- Lower jaw and upper handle of ear tag pliers (350 g at most); 20,000 a year, used in mud and disinfectant.
- Datum: pivot axis at X0 Y0, jaw toward −X, mid-plane Z0; mm.
- Pivot: 9.9 shank; 18 × 1.6 washer bearing at Z−7. The other hub, radius 21, fills Z0 to 8.5.
- Tag: flange 28–30 × 2.5, boss 12.5 × 10; leaves forwards. At locking the needle is 65 from the pivot, leaning 5° from Y; its tip later reaches (−64.6, −7.3).
- Clip: 16 wide tail on Y0; ears 12.6 overall at X−49.2 to −44.8, down to Y−1.5; lifts 3.2.
- Plunger: 5.6, along Y at X−34.4; its 7.6 spring seats at Y−18.3.
- Return spring: 11 outside, 8.8 inside; seat centre (41.6, 15.4), at −3.5°.
- Stops: shut, radial land at −3.5°, radius 22; open, flat near X5.3, Y12–23.
- Loads: 450 N on the tag, 250 N by hand 117 from the pivot.

The lever must be light, carry many interfaces and stand washing, so I die cast it in aluminium A380 and powder coat it. Only the hub face, bores, clip bed, cheeks and spring cup are machined.

The tag's pocket is open at the front for release. Its floor is tilted 5° to stand square to the needle, and lies about 3 mm beyond the tip's last position. It is 13 mm wide there for the 12.5 mm boss and widens upwards as draft.

Two cheeks with a 13 mm slot guide the clip's ears with 0.2 mm a side. Their fronts are hollowed to the flange's curve and stop the tag.

Side pockets 5.8 mm deep avoid a thick lump in the jaw and leave a 5.4 mm web. The 5.7 mm plunger bore would break through that, so a rib on each side brings it to 9 mm. The bore is 18.3 mm long and keeps the clip from tipping.

The hub is half the 17 mm thickness, to lap the other. A hollow handle holds the spring on a tapered peg.

The part in FreeCAD (millimetres):

```python
"""Seat lever."""

import FreeCAD as App
import Part
from FreeCAD import Vector
from math import cos, degrees, hypot, radians, sin, tan

HALF = 8.5                      # half the thickness of a lever
DRAFT, CORE_DRAFT = 1.6, 3.5
EDGE_R, FLOOR_R = 0.6, 0.8      # outer edges; floors of pockets
STOCK = 0.5                     # the drafted outline stands this proud of a face that must be flat
SPREAD, JAW_OPEN = 32.4, 17     # between the open handles; between the open jaws
LOCK, STROKE = 22, 24           # from open until the tag locks; until the stop
PIN_ARM = 14.7                  # from each jaw's face to its own handle
SEAT_ARM = SPREAD - JAW_OPEN - PIN_ARM
HUB_R, LAP_R = 21, 21.6
LAND_R = 18.5                   # plain milled thrust face, greased
LAP_FILLET, RELIEF = 2, 0.8     # the root of the lap's step, sunk so that the other hub clears it
ROOT_R = 2.5                    # where a jaw's face meets the hub
BORE_D = 10
RECESS_D, RECESS_H = 19, 1.5    # for the rivet's head and its washer
HANDLE = [(2, 6.4, 24, 8.9, 2.5), (10, 6.4, 22.2, 8.9, 3), (18, 6.4, 20.8, 8.9, 3.5), (27, 6.4, 20.5, 8.9, 4.5),
          (37, 6.4, 21.6, 8.9, 5.5), (47, 6.4, 23.1, 8.9, 6), (58, 6.4, 23.9, 8.9, 6.5), (69, 6.4, 23.4, 8.9, 6.5),
          (80, 6.3, 21.2, 8.8, 6.5), (91, 6.2, 18.4, 8.7, 6.5), (102, 6.1, 16.3, 8.5, 6.5), (113, 6, 15.2, 8.3, 6.3),
          (124, 6.3, 15.3, 8.2, 6.1), (135, 7.5, 16.5, 8, 6), (145, 9.9, 18.4, 7.7, 5.6), (152, 12.3, 20.2, 7.1, 5),
          (158, 15.2, 21.9, 5.9, 4.3), (162, 17.9, 22.9, 4.3, 3.2), (164.3, 20.2, 23.2, 2.5, 2), (165.2, 21.9, 22.9, 1, 0.7)]
CHANNEL = [(15, 6.5, 19.5, 6.3, 4), (28, 6.5, 19.5, 6.3, 4), (41, 6.5, 19.5, 6.3, 4), (55, 6.5, 19.8, 5.7, 4.5),
           (70, 6.5, 18.8, 5.3, 4.5), (85, 6.5, 14, 4.8, 4), (100, 6.5, 9.7, 4.2, 2.4), (115, 6.5, 8.8, 4, 1.7),
           (128, 6.8, 9.8, 4, 2.2), (144, 9.5, 13.3, 4, 2.8)]
HANDLE_LEAN, FULLNESS = 1.5, 0.68
CORE_REACH = 55                 # a core runs on this far outside the casting
NOSE_X, HORN_Y = 5.5, 23.2      # the handle's nose, which the other jaw meets when open
STOP_R, STOP_ANGLE = 23, (STROKE - SPREAD) / 2
PAD = [(29, 1.5, 8), (42.7, 1.5, 2), (44.8, 5.6, 2), (49, 7.6, 1), (49, 12, 1), (12, 12, 1)]    # beside the spring: x, y, radius
SPRING_D = 11
SPRING_X = 36
SPRING_SEAT = 26                # from the line through the pivot midway between the open handles to the middle of each seat
SPRING_TILT = STROKE / 2        # of each seat to that line: the seats are parallel when shut
PEG_D, PEG_TIP_D, PEG_H = 8.4, 5, 4.5
CHANNEL_FRONT, CHANNEL_END, FRONT_DRAFT = 23.8, 139.5, 2
PIN_X = -65
POCKET_H = 5.8                  # on both sides of both jaws
NOSE_TIP, NOSE_Y = -74.6, -1.3
CHEEK_FRONT, CHEEK_BACK, CHEEK_Y = -54.5, -44, 3.4      # two cheeks guide the clip and stop the tag
SLOT_W, SLOT_Y, SLOT_R = 13, -1.8, 3                    # milled between them
BED_END = -24.8
SEAT_JAW = [(-72.8, -15.2, 2.5), (NOSE_TIP, NOSE_Y + STOCK, 1), (CHEEK_FRONT, NOSE_Y + STOCK, 1),
            (CHEEK_FRONT, CHEEK_Y, 1), (CHEEK_BACK + STOCK, CHEEK_Y, 1), (CHEEK_BACK + STOCK, STOCK, 1),
            (BED_END - 2, STOCK, 5), (-15, -0.7, 1)]
SEAT_POCKET = [(-56.3, -3.8, 3.5), (-24.8, -2.8, 1.5), (-21.2, -16.6, 2), (-56.3, -12.8, 3.5)]
RIB_Y, RIB_W, RIB_L, RIB_H = -9, 8.5, 15, 1.8   # across the pocket, round the plunger
TAG_ROOM, BOSS_ROOM = 29, 13
SEAT_TILT, SEAT_FLOOR = LOCK - JAW_OPEN, -4.8   # the boss stands on a floor square to the pin as the tag locks
SEAT_CORE_TOP = 7
HORN_GAP = 0.8                  # only the pin jaw's horn stops the opening
PLUNGER_X, GUIDE_D = -34.4, 5.7
CUP_Y = -18.3
CUP_D = 8

O, X, Y, Z = Vector(0, 0, 0), Vector(1, 0, 0), Vector(0, 1, 0), Vector(0, 0, 1)


def turned(x, y, angle):
    a = radians(angle)
    return x * cos(a) - y * sin(a), x * sin(a) + y * cos(a)


def along_y(shape, x, y):
    """A shape set on a jaw so that its Z points along the lever's +Y."""
    return shape.rotated(O, X, -90).translated(Vector(x, y, 0))


def outline(corners):
    """A face on z = 0 bounded through corners (x, y, radius)."""
    bends = []
    for before, corner, after in zip(corners[-1:] + corners[:-1], corners, corners[1:] + corners[:1]):
        tip, r = Vector(corner[0], corner[1], 0), corner[2]
        u = (Vector(before[0], before[1], 0) - tip).normalize()
        v = (Vector(after[0], after[1], 0) - tip).normalize()
        half_angle = u.getAngle(v) / 2
        start, end = (tip + d * (r / tan(half_angle)) for d in (u, v))
        middle = tip + (u + v).normalize() * (r / sin(half_angle) - r) if r else None
        bends.append((start, middle, end))
    edges = []
    for previous, (start, middle, end) in zip(bends[-1:] + bends[:-1], bends):
        edges.append(Part.makeLine(previous[2], start))
        if middle:
            edges.append(Part.Arc(start, middle, end).toShape())
    return Part.Face(Part.Wire(edges))


def closed_solid(faces):
    """The solid inside faces that meet edge to edge."""
    shell = Part.makeShell(faces)
    shell.sewShape()
    return Part.Solid(shell)


def doubled(half):
    """A body above z = 0 together with its mirror image."""
    skin = Part.Compound([f for f in half.Faces if f.CenterOfMass.z > 1e-4])
    return closed_solid(skin.Faces + skin.mirror(O, Z).Faces)


def drafted(prism, height, draft):
    """A prism on z = 0, its walls now leaning in by draft. They must run smoothly into each other."""
    up, inset = Z * height, height * tan(radians(draft))
    walls = []
    for wall in prism.Faces:
        if abs(wall.normalAt(0, 0).z) > 0.5:
            continue
        foot = min(wall.Edges, key=lambda e: e.CenterOfMass.z)
        first, last = foot.ParameterRange
        low = [foot.valueAt(first), foot.valueAt(last)]
        high = [p - wall.normalAt(*wall.Surface.parameter(p)) * inset + up for p in low]
        if isinstance(foot.Curve, Part.Line):
            walls.append(Part.Face(Part.makePolygon([low[0], low[1], high[1], high[0], low[0]])))
        else:
            slope = Part.makeLine(low[0], high[0])
            walls.append(slope.revolve(foot.Curve.Center, foot.Curve.Axis, degrees(last - first)))
    ends = []
    for pick in (min, max):
        rim = [pick(wall.Edges, key=lambda e: e.CenterOfMass.z) for wall in walls]
        ends.append(Part.Face(Part.Wire(Part.sortEdges(rim)[0])))
    return closed_solid(ends + walls)


def bezier(*poles):
    curve = Part.BezierCurve()
    curve.setPoles(list(poles))
    return curve.toShape()


def half_loft(rows, lean, past=0):
    """The half above z = 0 of a body with a flat face, leaning sides and a round back."""
    sections, side, taper = [], tan(radians(lean)), tan(radians(DRAFT + 0.5))
    for x, inner, back, width, rounding in rows:
        edge = min(1, (back - inner) / 7)
        tip, foot = Vector(x, back, 0), Vector(x, inner - past, 0)
        heel = Vector(x, foot.y + width * taper + edge, width + side * past)
        knee = Vector(x, back - rounding, width - side * (back - rounding - inner))
        toe = Vector(x, heel.y - edge, heel.z - edge)
        reach, rise = FULLNESS * rounding, FULLNESS * knee.z
        sections.append(Part.Wire([
            Part.makeLine(tip, foot),
            Part.makeLine(foot, toe),
            bezier(toe, Vector(x, toe.y, heel.z), heel),
            Part.makeLine(heel, knee),
            bezier(knee, Vector(x, knee.y + reach, knee.z - side * reach),
                   Vector(x, back - min(taper * rise, rounding / 5), rise), tip),
        ]))
    return Part.makeLoft(sections, True, False, False, 8)


def whole_handle():
    lean = HALF * tan(radians(DRAFT))
    profile = [(NOSE_X, 0), (NOSE_X + lean, HALF), (200, HALF), (200, -HALF), (NOSE_X + lean, -HALF), (NOSE_X, 0)]
    room = Part.Face(Part.makePolygon([Vector(x, -50, z) for x, z in profile])).extrude(Y * 100)
    return doubled(half_loft(HANDLE, HANDLE_LEAN)).common(room)


def channel_core():
    """The room inside a handle, with the spring's seat and peg left standing."""
    lean = tan(radians(FRONT_DRAFT))
    seat = (App.Placement(O, App.Rotation(Z, -SPREAD / 2))
            * App.Placement(Vector(SPRING_X, SPRING_SEAT, 0), App.Rotation(Z, SPRING_TILT)))
    front, rear = (seat.multVec(Vector(side * (SPRING_D / 2 + 0.8), 0, 0)) for side in (-1, 1))
    end = Part.makeBox(50, 200, 50, Vector(0, -100, -25))
    end = end.rotated(O, Z, CORE_DRAFT).translated(Vector(CHANNEL_END, CHANNEL[-1][1], 0))
    spring_wall = outline([
        (0, -CORE_REACH, 1), (CHANNEL_FRONT - CORE_REACH * lean, -CORE_REACH, 1),
        (CHANNEL_FRONT + front.y * lean, front.y + 2, 1.5), (front.x, front.y, 2), (rear.x, rear.y, 1),
        (rear.x + 1.5, 30, 1), (0, 30, 1)])
    spring_wall = spring_wall.extrude(Z * (4 * HALF)).translated(Z * (-2 * HALF))
    peg = Part.makeCone(PEG_D / 2, PEG_TIP_D / 2, PEG_H)
    peg.Placement = seat * App.Placement(O, App.Rotation(X, 90))
    core = doubled(half_loft(CHANNEL, CORE_DRAFT, CORE_REACH)).cut(end).cut(spring_wall)
    edges = [e for e in core.Edges if isinstance(e.Curve, Part.BSplineCurve) and e.BoundBox.XMax < rear.x + 2]
    return core.makeFillet(0.5, edges).cut(peg)


def open_slot(width):
    """A round-ended slot from the pin to 12 in front of it."""
    r = width / 2
    return Part.Face(Part.Wire([
        Part.makeLine(Vector(-12, -r, 0), Vector(0, -r, 0)),
        Part.Arc(Vector(0, -r, 0), Vector(r, 0, 0), Vector(0, r, 0)).toShape(),
        Part.makeLine(Vector(0, r, 0), Vector(-12, r, 0)),
        Part.Arc(Vector(-12, r, 0), Vector(-12 - r, 0, 0), Vector(-12, -r, 0)).toShape(),
    ]))


def seat_core():
    """The seat for the female tag, open at the front, and the gap between the cheeks before it is milled."""
    x, y = turned(PIN_X, SEAT_FLOOR, SEAT_TILT)
    y -= 2
    above_floor = Part.makeBox(100, 50, 50, Vector(PIN_X - 50, SEAT_FLOOR, -25)).rotated(O, Z, SEAT_TILT)
    boss_w = BOSS_ROOM - 4 * tan(radians(CORE_DRAFT))
    boss_h = SEAT_CORE_TOP - y
    boss = drafted(open_slot(boss_w).extrude(Z * boss_h), boss_h, -CORE_DRAFT)
    boss = along_y(boss, x, y).common(above_floor)
    boss = boss.makeFillet(FLOOR_R, min(boss.Faces, key=lambda f: f.CenterOfMass.y).Edges)

    step_h = SEAT_CORE_TOP - NOSE_Y
    tag = drafted(open_slot(TAG_ROOM).extrude(Z * step_h), step_h, -CORE_DRAFT)
    gap_l, gap_w = CHEEK_BACK + 1 - PIN_X, SLOT_W - 1.2
    gap = outline([
        (0, -gap_w / 2, 1.5), (gap_l, -gap_w / 2, 1.5), (gap_l, gap_w / 2, 1.5), (0, gap_w / 2, 1.5),
    ])
    gap = drafted(gap.extrude(Z * step_h), step_h, -CORE_DRAFT)
    step = along_y(tag.fuse(gap).removeSplitter(), PIN_X, NOSE_Y)
    step = step.makeFillet(FLOOR_R, min(step.Faces, key=lambda f: f.CenterOfMass.y).Edges)
    return boss.fuse(step)


def lap_core():
    """What the hub's inner side lacks: room for the other hub."""
    top = HALF + 1
    profile = outline([
        (0, 0, 0), (LAND_R, 0, 0), (LAND_R + RELIEF, -RELIEF, 0.8), (LAP_R, -RELIEF, LAP_FILLET),
        (LAP_R + (top + RELIEF) * tan(radians(CORE_DRAFT)), top, 0), (0, top, 0),
    ])
    # X to Y and Y to Z: the seam lies clear of the jaw and the handle
    return profile.revolve(O, Y, 360).rotated(O, Vector(1, 1, 1), 120)


def horn():
    """The corners of the jaw's rear shoulder, which ends HORN_GAP short of the other handle's nose."""
    return [(*turned(NOSE_X - HORN_GAP, y, SEAT_ARM - SPREAD), 1) for y in (-12, -HORN_Y)]


def half_lever():
    """Hub and jaw above z = 0."""
    stop = [(*turned(r, -STOCK, STOP_ANGLE), 1) for r in (12, STOP_R)]
    jaw = outline(horn() + SEAT_JAW).extrude(Z * HALF)
    pad = outline(stop + PAD).extrude(Z * HALF).rotated(O, Z, SEAT_ARM)
    side = Part.makeCylinder(HUB_R, HALF).multiFuse([jaw, pad]).removeSplitter()
    notches = []
    for e in side.Edges:
        c = e.CenterOfMass
        upright = abs(e.tangentAt(e.FirstParameter).z) > 0.999
        if upright and abs(hypot(c.x, c.y) - HUB_R) < 1e-4 and c.x > -HUB_R / 2:
            notches.append(e)
    side = side.makeFillet(0.5, notches)
    root = min(side.Edges, key=lambda e: (e.CenterOfMass - Vector(-HUB_R, 0, HALF / 2)).Length)
    side = side.makeFillet(ROOT_R, [root])
    lever = drafted(side, HALF, DRAFT)
    return lever.makeFillet(EDGE_R, max(lever.Faces, key=lambda f: f.CenterOfMass.z).Edges)


def pocket_core():
    """The room in the upper side of the jaw, with the rib left standing."""
    pocket = drafted(outline(SEAT_POCKET).extrude(Z * POCKET_H), POCKET_H, CORE_DRAFT + 1)
    pocket = pocket.makeFillet(FLOOR_R, max(pocket.Faces, key=lambda f: f.CenterOfMass.z).Edges)
    pocket = closed_solid(pocket.mirror(Vector(0, 0, HALF / 2), Z).Faces)
    w, l, inset = RIB_W / 2, RIB_L / 2, RIB_H * tan(radians(CORE_DRAFT + 3))
    rib = Part.makeWedge(-w, 0, -l, inset - l, inset - w, w, RIB_H, l, l - inset, w - inset)
    rib = rib.rotated(O, X, 90).translated(Vector(PLUNGER_X, RIB_Y, HALF - POCKET_H))
    return pocket.cut(rib)


def cast_seat_lever():
    # the land has no draft: a slide forms it
    land = Part.makeBox(10, 3, 2 * HALF, Vector(HUB_R + 0.1, -3, -HALF)).rotated(O, Z, SEAT_ARM + STOP_ANGLE)
    pocket = pocket_core()
    recess_r = RECESS_D / 2 - 0.3
    recess = Part.makeCone(recess_r + RECESS_H * tan(radians(11)), recess_r, RECESS_H, Vector(0, 0, -HALF))
    lever = doubled(half_lever()).fuse(whole_handle().rotated(O, Z, SEAT_ARM))
    for core in (land, pocket, pocket.mirror(O, Z), lap_core(), channel_core().rotated(O, Z, SEAT_ARM),
                 recess, seat_core()):
        lever = lever.cut(core)
    return lever


bore = Part.makeCylinder(BORE_D / 2, 2 * HALF, Vector(0, 0, -HALF))
bed = Part.makeBox(BED_END - CHEEK_BACK, 5, 3 * HALF, Vector(CHEEK_BACK, 0, -1.5 * HALF))
slot_x, slot_z = (CHEEK_BACK - CHEEK_FRONT) / 2 + SLOT_R, SLOT_W / 2
slot = outline([(-slot_x, -slot_z, SLOT_R), (slot_x, -slot_z, SLOT_R), (slot_x, slot_z, SLOT_R), (-slot_x, slot_z, SLOT_R)])
slot = along_y(slot.extrude(Z * SEAT_CORE_TOP), (CHEEK_FRONT + CHEEK_BACK) / 2, SLOT_Y)
guide = Part.makeCylinder(GUIDE_D / 2, 20, Vector(PLUNGER_X, CUP_Y, 0), Y)
cup = Part.makeCylinder(CUP_D / 2, 5, Vector(PLUNGER_X, CUP_Y, 0), Vector(0, -1, 0))

result = cast_seat_lever().cut(bore).cut(bed).cut(slot).cut(guide).cut(cup).removeSplitter()
Part.show(result)
```
